Design the upper half of a split clamp that holds a drone's arm at its root. Two such clamps, 56 mm apart, hold each arm.
- Datum: the arm's axis. The arm is an octagonal tube, 37 across flats, corners rounded to 5, one flat on top.
- The lower half mirrors the seat and meets this one at the axis. Two M4 cap screws (head 7 wide, 4 high) pass down through both, 22.5 either side of the axis.
- A flat deck lies 22 above the axis and covers the clamp, bolt heads included. It is held by two M4 x 8 screws, 14 either side, through 2 mm of sheet.
- In half of the clamps an M3 screw, 5 long, goes down on the axis into a hole in the tube and keys it.
- Load: a rotor lifts 125 N at 634 mm from the inner clamp. The landing legs hang on the same M4 cap screws, and a hard landing puts up to 3 kN in one of them.
- The tube must be gripped without play, outdoors.
- 960 a year.

The outer clamp has to hold the arm down with 125 x 634 / 56 = 1.4 kN, 700 N in each bolt. That is easy for M4. A hard landing asks more: 3 kN in one bolt is 340 MPa over its 8.8 mm², against the 450 MPa at which stainless A2-70 yields. M4 holds that too, so grip decides the shape. The half stops 0.2 mm short of the axis. With its mate that leaves a 0.4 mm gap, and the halves always close on the tube and never on each other. Near the split the seat opens by 0.3 mm a side, so that the edges don't bite into the tube.

I mill it from 6061-T6, tumble and anodise it. The profile, 54 wide and 22 high, is cut in one outline, 9 mm thick, all but the two steps for the bolt heads. Those are milled from above, in the set-up that drills the holes: the outline's cutter would leave its radius in their corners, and a head stands only 0.6 mm from the step.

The bolt heads must disappear under the deck. Outside 18.4 mm the top is stepped down to 17, and a 4 mm head ends 1 mm below the sheet. The deck's screws go into tapped holes over the octagon's slopes, where there are nearly 10 mm of metal for their 6 mm of thread. The crown is 3.5 mm thick and is tapped M3 in every piece, so one part serves both places.

The part in build123d (millimetres):

```python
"""Root clamp."""

from build123d import *

CLEAR = {3: 3.4, 4: 4.5, 5: 5.5}  # clearance holes
SIDES = (1, -1)
CLAMP_W, CLAMP_H, CLAMP_T, CLAMP_SPLIT, CLAMP_BOLT = 54, 22, 9, 0.2, 22.5
KEY_D = 3
CLAMP_EAR, CLAMP_FLARE = (18.4, 17), 0.3  # the step that sinks a bolt's head under the deck; a seat opens so much toward the split
DECK_SCREW = 14
OCT_AF = 37
OCT_CORNER = 5
UP = (Align.CENTER, Align.CENTER, Align.MIN)


def mirrored_outline(half):
    return [*half, *[(-x, y) for x, y in reversed(half) if x]]


def octagon(across, radius=0):
    with BuildSketch() as shape:
        RegularPolygon(across / 2, 8, major_radius=False, rotation=22.5)
        if radius:
            fillet(shape.vertices(), radius)
    return shape.sketch


def clamp_section(seat=OCT_AF):
    """Half of a root clamp, across the arm."""
    with BuildSketch() as section:
        with Locations((0, CLAMP_SPLIT)):
            Rectangle(CLAMP_W, CLAMP_H - CLAMP_SPLIT, align=(Align.CENTER, Align.MIN))
        add(octagon(seat, OCT_CORNER), mode=Mode.SUBTRACT)
        Polygon(*mirrored_outline([(seat / 2 + CLAMP_FLARE, 0), (seat / 2, 4)]), align=None, mode=Mode.SUBTRACT)
    return section.sketch


def clamp_pair(offset):
    return [(0, s * offset, CLAMP_H) for s in SIDES]


with BuildPart() as clamp:
    extrude(Plane.YZ * clamp_section(), amount=CLAMP_T / 2, both=True)
    with Locations(*[(0, s * (CLAMP_EAR[0] + CLAMP_W / 2), CLAMP_EAR[1]) for s in SIDES]):
        Box(2 * CLAMP_T, CLAMP_W, CLAMP_H, align=UP, mode=Mode.SUBTRACT)
    with Locations(*clamp_pair(CLAMP_BOLT)):
        Hole(CLEAR[4] / 2)
    with Locations(*clamp_pair(DECK_SCREW)):
        Hole(2)
    with Locations((0, 0, CLAMP_H)):
        Hole(KEY_D / 2)  # for the set screw that keys the tube

result = clamp.part
```
